Please design the plate that carries everything on our small brass sundial. Datum: compass centre, top face, y north, x east, in mm.

- Three levelling bushes, 7.08 spigots, on radius 40.5 at -90, 30 and 150°.
- A 44 diameter compass bowl on top, held from below by M2 countersunk screws (3.8 heads) on radius 15 at 0, 120 and 240°.
- A 10 diameter knob under the bowl at (-4.5, 0), which must pass through.
- A hinge block, x ±7, y 23 to 35, to be supported up to y 30 at least. Its M2 screws come down at (±4.5, 26).
- A bracket foot, x 22.25 to 31.25, y 0 to 12. Its M1.6 screws come down at (26, 2.4) and (26, 9.6).

It goes in a 100 x 100 box and may weigh 75 g. Fingers press with 10 N. We need 1,500 a year and can't pay for press tools.

The plate must reach three wide-set feet yet stay under 75 g, so it is a 31 mm radius disc with three arms reaching 46 mm. The disc covers the bowl and the hinge block's seat, and the flank of the east arm fills out under the bracket foot. Hollow curves of 28 mm radius join arms and disc.

Half-hard C260 sheet, 2 mm thick, comes to about 64 g; 3 mm would be 96. Two millimetres still gives the M2 screws about four threads.

Without press tools, the outline is laser cut. The bush seats are then reamed to 7.0, for 0.08 of interference, and the small holes tapped or countersunk in a jig, since a laser edge is too rough for fits and fine threads. The bowl's screws are sunk from below. The knob gets a 10.5 hole; being off centre, it also lets the bowl go on only one way round.

CAD program (OpenSCAD, mm):

```openscad
// Base.

$fn = 96;

// clearance holes, by metric thread size
CLEAR = [[1.6, 1.8], [2, 2.2]];
SCREW = 2;
SMALL_SCREW = 1.6;
SINK = [[1.6, 3], [2, 3.8]];
BASE_T = 2;
BULGE_R = 31;
ARM_R = 46;
ARM_ANGLE = 10;
SCOOP_R = 28;
LEG_PLACES = [40.5, -90, 360, 3];  // radius, start angle, sweep, count
BUSH_SEAT = 7;
BOWL_SCREWS = [15, 0, 360, 3];
LOCK_X = -4.5;
LOCK_HOLE = 10.5;
BLOCK_SCREWS = [[-4.5, 26], [4.5, 26]];
ARC_X = 30;
ARC_Y = 6;
BRACKET_SCREWS = [[-4, -3.6], [-4, 3.6]];

ARC_STEPS = 32;
EPS = 0.01;

function polar(r, angle) = [r * cos(angle), r * sin(angle)];

// Points from angle a0 up to, but not including, a1.
function arc(r, a0, a1, centre = [0, 0]) =
    [for (i = [0 : ARC_STEPS - 1]) centre + polar(r, a0 + (a1 - a0) * i / ARC_STEPS)];

module base_outline() {
    reach = BULGE_R + SCOOP_R;
    blend = ARM_ANGLE
        + acos((pow(reach, 2) + pow(ARM_R, 2) - pow(SCOOP_R, 2)) / (2 * reach * ARM_R));
    scoop = acos((pow(reach, 2) + pow(SCOOP_R, 2) - pow(ARM_R, 2)) / (2 * reach * SCOOP_R));

    polygon([
        for (a = [-90, 30, 150])
            let (b = a + blend, c = a + 120 - blend)
            each concat(
                arc(ARM_R, a - ARM_ANGLE, a + ARM_ANGLE),
                arc(SCOOP_R, b + 180 + scoop, b + 180, polar(reach, b)),
                arc(BULGE_R, b, c),
                arc(SCOOP_R, c + 180, c + 180 - scoop, polar(reach, c))
            )
    ]);
}

module polar_array(places) {
    for (i = [0 : places[3] - 1])
        rotate(places[1] + i * places[2] / places[3])
            translate([places[0], 0])
                children();
}

module hole(d) {
    translate([0, 0, -BASE_T - EPS])
        cylinder(d = d, h = BASE_T + 2 * EPS);
}

// 90 degree countersink, open at the underside
module csk_hole(d, sink) {
    hole(d);
    translate([0, 0, -BASE_T - EPS])
        cylinder(r1 = sink / 2 + EPS, r2 = 0, h = sink / 2 + EPS);
}

module base() {
    difference() {
        translate([0, 0, -BASE_T])
            linear_extrude(BASE_T)
                base_outline();

        polar_array(BOWL_SCREWS)
            csk_hole(lookup(SCREW, CLEAR), lookup(SCREW, SINK));

        polar_array(LEG_PLACES)
            hole(BUSH_SEAT);

        translate([LOCK_X, 0])
            hole(LOCK_HOLE);

        for (p = BLOCK_SCREWS)
            translate(p)
                hole(SCREW);

        translate([ARC_X, ARC_Y])
            for (p = BRACKET_SCREWS)
                translate(p)
                    hole(SMALL_SCREW);
    }
}

base();
```
